- Softens the end of a seatpost's upward stroke, inside its oil-filled cartridge.
- Sits around an 8 mm rod, directly under a piston whose end face is 10.8 mm across, and must stay there.
- The part that rises against it is a flat ring, 12.5 mm outside and 8.5 mm inside (datum). The surrounding bore is 12.6 mm.
- Two 2 mm oil holes in that bore are centred 8 mm above the datum. They must stay open when the cushion is fully squeezed.
- Normal stop: 100 N of gas force.
- If the locked oil warms by 50 K, the piston is driven on towards the datum. The cushion must allow 5 mm in all, counted from its unloaded length.
- Always in oil, -20 to 70 °C; 20,000 a year.

Giving 5 mm in such a narrow space is the hard part. An elastomer hardly changes volume, so it needs empty room to spread into.

I use a polyurethane tube 10 mm long, 10.2 mm outside. It holds 351 mm³. The space between rod and bore is 74 mm² in section, so the material fills it only when squashed to 4.7 mm. That allows 5.3 mm of give. The oil holes begin 7 mm above the datum, so they stay clear of it.

The 7.7 mm bore grips the 8 mm rod and keeps the sleeve under the piston. Under the normal 100 N it carries about 2.8 MPa and gives an estimated 0.9 mm, to be tested.

Polyurethane stands the oil and the repeated squeezing. One even wall means it can simply be cut from extruded tube.

The part in CadQuery (millimetres):

```python
"""Top-out bumper."""

import cadquery as cq

BUMPER_BORE = 7.7
TOP_OUT_D, TOP_OUT_L = 10.2, 10  # has room to give when the shut-in oil warms at full extension

result = cq.Workplane("YZ").circle(TOP_OUT_D / 2).circle(BUMPER_BORE / 2).extrude(TOP_OUT_L)
```
